An upright plate closes the back of a drone's equipment bay and braces the legs sideways. Datum: ground is z = 0, the aircraft's middle is x = 0; mm.

- Above: the hub's floor, 2 thick, underside at z 512, with two slots 16.4 x 2.0 centred at x ±40.
- Below: a clamp on each leg offers a flat face and an M4 thread at x ±137.8, z 360.
- The legs' centrelines run from x ±105.5 at z 512 to ±164.6 at z 330. The plate stays between them.
- A converter in front of it sheds about 155 W and needs air.
- The plate carries no equipment, only the sideways racking of the legs.
- It must come off without opening the hub.
- Outdoors, 80 a year.

A flat plate is stiff in its own plane, which is all that racking asks for, so 1.5 mm laser-cut 6061 will do. Its sides slope with the legs, 6 mm inside their centrelines, which makes it 310 mm wide at the foot and 199 mm at the top.

Two 16 mm tabs stand up into the hub's slots, and two M4 screws hold the foot. The tabs need no fasteners inside the hub: with the screws out, the plate drops a few millimetres and comes away.

For the air I cut 52 slots of 19 x 9 mm in staggered rows. They open about 18 % of the plate. Each is turned 30 degrees, and the unbroken metal between the rows still carries shear from side to side. The outer border stays solid, and so does the strip at the foot where the screws sit. The edges are broken on a brush deburring machine, both faces, before anodising.

The part in build123d (millimetres):

```python
"""Rear plate, drawn lying flat: y is the height above the ground (the brief's z), and z runs through the thickness, toward the converter."""

import math
from build123d import *

def tan(a):
    return math.tan(math.radians(a))


CLEAR = {2.5: 2.9, 3: 3.4, 4: 4.5, 5: 5.5, 6: 6.6}
HUB_Z = 512
PLATE = 2
WALL = 1.5
TAB = 16
LEAN = 18
SKID_X = 265
FOAM_D = 42
SKID_Z = FOAM_D / 2
TRAY_Z = 310
TRAY_T = 3
TRAY_TOP = TRAY_Z + TRAY_T
HANGER_L = 35
RAIL_Z = TRAY_TOP + HANGER_L
RAIL_TOP = RAIL_Z + TRAY_T
CLAMP_PLATE = (-20, 9)
REAR_FOOT, REAR_TAB_X, LATTICE, LATTICE_PITCH, LATTICE_TURN = TRAY_Z + 31, 40, (19, 9), (30, 19), -30


def strut_x(z):
    return SKID_X - (z - SKID_Z) * tan(LEAN)


def outline(points, plane=Plane.XY, radius=0):
    with BuildSketch(plane) as sketch:
        with BuildLine():
            Polyline(*points, close=True)
        make_face()
        if radius:
            fillet(sketch.vertices(), radius)
    return sketch.sketch


BAY_HOLES = [(side * (strut_x(RAIL_TOP) + CLAMP_PLATE[0]), RAIL_TOP + CLAMP_PLATE[1]) for side in (1, -1)]

top, (across, rise) = HUB_Z - 0.1, LATTICE_PITCH
spots = [(across * (i + j % 2 / 2), REAR_FOOT + 36 + rise * j) for j in range(7) for i in range(-5, 6)]
with BuildPart() as part:
    with BuildSketch():
        add(outline([(side * (strut_x(z) - 6), z) for side, z in ((1, REAR_FOOT), (1, top), (-1, top), (-1, REAR_FOOT))], radius=5))
        with Locations((REAR_TAB_X, top), (-REAR_TAB_X, top)):
            Rectangle(TAB, 2 * PLATE)
        with Locations(*[(x, z) for x, z in spots if abs(x) < strut_x(z) - 22]):
            SlotOverall(*LATTICE, rotation=LATTICE_TURN, mode=Mode.SUBTRACT)
        with Locations(*BAY_HOLES):
            Circle(CLEAR[4] / 2, mode=Mode.SUBTRACT)
    extrude(amount=WALL)

result = part.part
```
